A small multicopter's flight controller senses its own motion, and rotor vibration at 62 Hz and above must be kept out of it. Design the piece that lies between the controller and the flat metal deck below. The controller is 50 x 40 mm underneath, 15 mm high and weighs 46 g. Its plugs enter from the sides, 6 mm above its underside. The deck is 54 mm wide at this place, and the cover's inside is 20.9 mm above the deck. The body is closed and filtered, and the aircraft may land at 3 g. We need 3,000 a year.

The piece has to be soft, light and flat, so it is a pad of silicone gel, cut from sheet on a steel-rule die. Four like pads carry each controller, one under each corner. Such a die is cheap enough for the 4 x 3,000 = 12,000 pads a year.

Each pad measures 5 x 5 mm and lies 2 mm inside the controller's edges, so it can't bulge out under the plugs. Its centre is 20.5 mm along and 15.5 mm across from the controller's centre. The corners are sharp, as straight steel rules cut the sheet into squares. Adhesive tape holds both faces, so there are no screws to carry vibration past the gel. On the gel's side the tape has a silicone adhesive, as others hardly stick to silicone.

The thickness is 4 mm. With the 15 mm controller on the pads, 20.9 - 19 = 1.9 mm stays free under the cover for movement. At 3 g the controller presses with 0.046 x 9.81 x 3 = 1.4 N on 4 x 25 = 100 mm², or 14 kPa.

The pads are this small because one pad under the whole controller is too stiff to keep out 62 Hz. Soft foam of about 0.05 MPa, 46 x 36 mm and 3 mm thick, gives 0.05 x 1,640 / 3 = 27 N/mm, on which 46 g resonates at about 120 Hz, so 62 Hz reaches the controller about a third stronger. The gel has about 0.07 MPa. Together the four pads have 0.07 x 100 / 4 = 1.75 N/mm, which resonates at 31 Hz and lets about a third of the 62 Hz through. At 3 g they sink 1.4 / 1.75 = 0.8 mm, less than the 1.9 mm that is free above. How much vibration they take out has to be measured.

The controller's lead to the power board has 15 wires and is only 23 mm long, so it would carry vibration past such soft pads. The wiring's designer is asked to make it 45 mm long, in a loose loop.

CAD program (CadQuery, mm):

```python
"""Damping pad, one of four under the flight controller."""

import cadquery as cq

PAD_W, PAD_T = 5, 4  # small and thick, so that the controller resonates far below 62 Hz

result = cq.Workplane("XY").box(PAD_W, PAD_W, PAD_T, centered=(True, True, False))
```
